The bottom plate of a 115 kg indoor robot's welded chassis is needed 150 times a year, inside 1.5 mm covers measuring 574 x 540 outside, corners R100. From its centre, in mm, 2 mm walls stand outside y ±106 with 30 mm tabs at x -200, 0 and 200, a bulkhead at x 50 to 52 has tabs at y ±60, and cover posts 22 x 5 stand at x -166 and 151 and at y ±157; castors sweep 124 mm circles at (±205, ±188) under bridges welded to the plate, and 170 mm wheels (y 177 to 227) enter from below on arms at y ±144, pivoted at x 125 between lugs 22.6 apart. M4 units sit at (243, ±86), (110/170, ±71), (215, ±23/±73), (244, ±25) and (244, -37/-73), M3 lights at (±120, ±250); a 20 mm latch bolt drops through at x -271 to -263, and the battery above x -245 to 35 needs air.

The plate must locate everything welded to it and still be nearly half openings, so I laser cut it from 4 mm S235. M4 threads get more than five turns in that thickness, and need no nuts.

- The outline is 570 x 536 with R98 corners, which leaves 0.5 mm behind the covers.
- Slots are 3 mm wide for 2 mm walls. Each tab bears on one side of its slot, and weld fills the rest.
- The wheel openings are 174 mm long, so a 170 mm tyre passes from below. A 22.6 mm slot lets the arm's pivot end up between its lugs.
- The castor openings leave a rim of 8.5 mm at the corners.
- The pivot lugs, the 3 mm webs that tie them to the walls and the castors' bridges have no slots to locate them. A welding jig must hold them: the lugs flush with the sides of the pivot slots and with their ends at x 141, the webs against the lugs there, and the bridges across the plate's corners, their feet 2 mm outside the castor openings.
- An opening of 260 x 160 mm under the battery lets air in.
- The latch slot has 1 mm of play at each side of the bolt.

The plate is tapped in a jig and powder coated with the chassis.

The model, in CadQuery:

```python
"""Floor."""

import cadquery as cq

BOTH = (-1, 1)


def pairs(x, y):
    """Four places, symmetric about both axes."""
    return [(i * x, j * y) for i in BOTH for j in BOTH]


LENGTH, WIDTH, CORNER = 574, 540, 100
END, SIDE = LENGTH / 2, WIDTH / 2
SKIN = 1.5
PLATE_T, WALL_T, FRAME_INSET = 4, 2, 2
TUNNEL_Y = 106
BULKHEAD_X = 50
SLOT_W = 3  # a wall's tab bears on its slot's inner side, the bulkhead's on the side at x 52; the weld fills the rest
TAB_W, TAB_PLAY, WALL_TABS, BULKHEAD_TABS = 30, 0.2, (-200, 0, 200), (-60, 60)
COVER_POST_W, COVER_POST_T = 22, 5
SEAM_FRONT_X, SEAM_REAR_X, SEAM_Y = -166, 151, 157
LIGHT_BAR_Y, LIGHT_BAR_SCREW = 250, 120
WHEEL_D, TYRE_W, TRACK = 170, 50, 404
TYRE_Y = TRACK / 2 - TYRE_W / 2
ARM_Y = 144
ARM_W = 20
ARM_L = 125
BUSH_FLANGE = 1
PIVOT_PLAY = 0.3
LUG_NOSE = 16
PIVOT_HALF = ARM_W / 2 + BUSH_FLANGE + PIVOT_PLAY
CASTERS = pairs(205, 188)
CASTER_SWEEP = 128
LATCH_BOLT = (20, 16, 24)
PILLARS = [(243, s * 86) for s in BOTH]
WHEEL_DRIVER = ((140, 0), pairs(30, 71))
CONTACTOR = [((215, s * 48), [(0, -25), (0, 25)]) for s in BOTH]
SHUNT = ((244, 0), [(0, -25), (0, 25)])
CHARGE_DIODE = ((244, -55), [(0, -18), (0, 18)])
FLOOR_LUGS = [(x + u, y + v) for (x, y), lugs in (WHEEL_DRIVER, *CONTACTOR, SHUNT, CHARGE_DIODE) for u, v in lugs]


def window(x0, x1, y0, y1, r=0):
    """The block that cuts a window through the plate."""
    block = cq.Workplane("XY").rect(abs(x1 - x0), abs(y1 - y0)).extrude(PLATE_T)
    if r:
        block = block.edges("|Z").fillet(r)
    return block.translate(((x0 + x1) / 2, (y0 + y1) / 2, 0))


def chassis_plate():
    """The plate, with notches for the cover posts and slots for the walls' tabs."""
    plate = (
        cq.Workplane("XY")
        .rect(LENGTH - 2 * FRAME_INSET, WIDTH - 2 * FRAME_INSET)
        .extrude(PLATE_T)
        .edges("|Z")
        .fillet(CORNER - FRAME_INSET)
    )
    half, deep = (COVER_POST_W + TAB_PLAY) / 2, SKIN + COVER_POST_T
    for s in BOTH:
        for x in (SEAM_FRONT_X, SEAM_REAR_X):
            plate = plate.cut(window(x - half, x + half, s * (SIDE - deep), s * SIDE))
        for y in (-SEAM_Y, SEAM_Y):
            plate = plate.cut(window(s * (END - deep), s * END, y - half, y + half))
    return (
        plate.pushPoints([(x, s * (TUNNEL_Y + SLOT_W / 2)) for x in WALL_TABS for s in BOTH])
        .rect(TAB_W + TAB_PLAY, SLOT_W)
        .cutBlind(PLATE_T)
    )


floor = chassis_plate().pushPoints(CASTERS).circle(CASTER_SWEEP / 2).cutBlind(PLATE_T)
for s in BOTH:
    floor = floor.cut(
        window(-WHEEL_D / 2 - 2, WHEEL_D / 2 + 2, s * (ARM_Y - 18), s * (TYRE_Y + TYRE_W + 8), 4)
    ).cut(window(0, ARM_L + LUG_NOSE, s * (ARM_Y - PIVOT_HALF), s * (ARM_Y + PIVOT_HALF), 4))
floor = floor.cut(window(-235, 25, -80, 80, 20))  # air inlet under the battery
width, near, far = LATCH_BOLT
floor = floor.cut(window(-END + near - 0.8, -END + far + 1.5, -width / 2 - 1, width / 2 + 1))
floor = (
    floor.pushPoints([(BULKHEAD_X + WALL_T - SLOT_W / 2, y) for y in BULKHEAD_TABS])
    .rect(SLOT_W, TAB_W + TAB_PLAY)
    .cutBlind(PLATE_T)
    .pushPoints(PILLARS + FLOOR_LUGS)
    .circle(4 / 2)
    .cutBlind(PLATE_T)
    .pushPoints(pairs(LIGHT_BAR_SCREW, LIGHT_BAR_Y))
    .circle(3 / 2)
    .cutBlind(PLATE_T)
)

result = floor
```
